A bracket at the top of a vertical slide carries the air cylinder that drives it, and guides a rod that lifts and stops a second carriage.

- Datum: the front face of the slide's back plate, on its centreline.
- The plate has a level groove, 10.1 mm high and 2 mm deep. Two 5.5 mm holes come through from behind at its mid height, 18 mm each side.
- Cylinder: upright, M16 x 1.5 nose, axis 71 mm in front. Its nut, 24 mm across flats, sits below.
- Rod: 10 mm, in a bronze bush of 14 mm with an 18 mm flange below. Axis 53 mm in front and 16 mm aside.
- Loads: 120 N up from the cylinder; a knock of 300 N down on the upper face round the rod, at every stroke.
- 60 a year.

The knock bends the bracket most: 300 N at 53 mm is 15.9 N m at the back plate. A steel plate 60 mm wide and 10 mm thick has a section modulus of 1000 mm³, so it sees 16 MPa. The thickness also fills the groove, which sets the bracket level and carries the load down.

Two M5 threads, 13 mm deep, are tapped into the root edge. At about 6 kN each, the screws keep the joint closed up to 12,000 x 10 / 6 = 20 N m.

It is milled from plate, with the 16.25 mm cylinder hole and the reamed 14 mm bush seat from one zero, because rod and cylinder must run parallel to the slide. The front edge stands 15 mm beyond the cylinder's axis, just enough to back its nut. The part is zinc plated.

The part in OpenSCAD (millimetres):

```openscad
// Top bracket.
//
// Origin 115 mm in front of the back plate's front face, on its centreline and level with the bracket's underside;
// x points to the back plate, z up.

$fn = 96;

BACK_X = 115;
BRACKET_T = 10;
BRACKET_W = 60;
BRACKET_TIP = 29;
BRACKET_SEAT = 2;
BRACKET_SCREW = 18;
BRACKET_R = 10;
CYLINDER_X = 44;
ROD_AT = [62, 16];
BUSH_D = 14;
SCREW_D = 5;
SCREW_DEPTH = 13;
PITCH = 0.8;
LEAD_IN = 0.4;
NOSE_HOLE = 16.25;  // for the M16 x 1.5 nose of an ISO 6432 cylinder
BOTH = [-1, 1];
eps = 0.01;

a = BRACKET_W / 2;
root = BACK_X + BRACKET_SEAT;

// The plate's outline, rounded at the tip.
module outline() {
    hull() {
        for (k = BOTH)
            translate([BRACKET_TIP + BRACKET_R, k * (a - BRACKET_R)])
                circle(r = BRACKET_R);
        translate([root - BRACKET_R, -a])
            square([BRACKET_R, BRACKET_W]);
    }
}

// A hole up through the plate.
module through(d) {
    translate([0, 0, -eps])
        cylinder(d = d, h = BRACKET_T + 2 * eps);
}

// Reamed or bored through, with a lead-in at the lower mouth.
module seat(d) {
    through(d);
    translate([0, 0, -eps])
        cylinder(r1 = d / 2 + LEAD_IN + eps, r2 = d / 2 - eps, h = LEAD_IN + 2 * eps);
}

// Blind thread, down from the origin; the tap drill goes three pitches deeper.
module tapped(d, depth) {
    translate([0, 0, -depth])
        cylinder(d = d, h = depth + eps);
    translate([0, 0, -depth - 3 * PITCH])
        cylinder(d = d - PITCH, h = depth + 3 * PITCH + eps);
}

difference() {
    linear_extrude(BRACKET_T)
        outline();
    translate([CYLINDER_X, 0, 0])
        through(NOSE_HOLE);
    translate(ROD_AT)
        seat(BUSH_D);
    for (k = BOTH)
        translate([root, k * BRACKET_SCREW, BRACKET_T / 2])
            rotate([0, 90, 0])
                tapped(SCREW_D, SCREW_DEPTH);
}
```
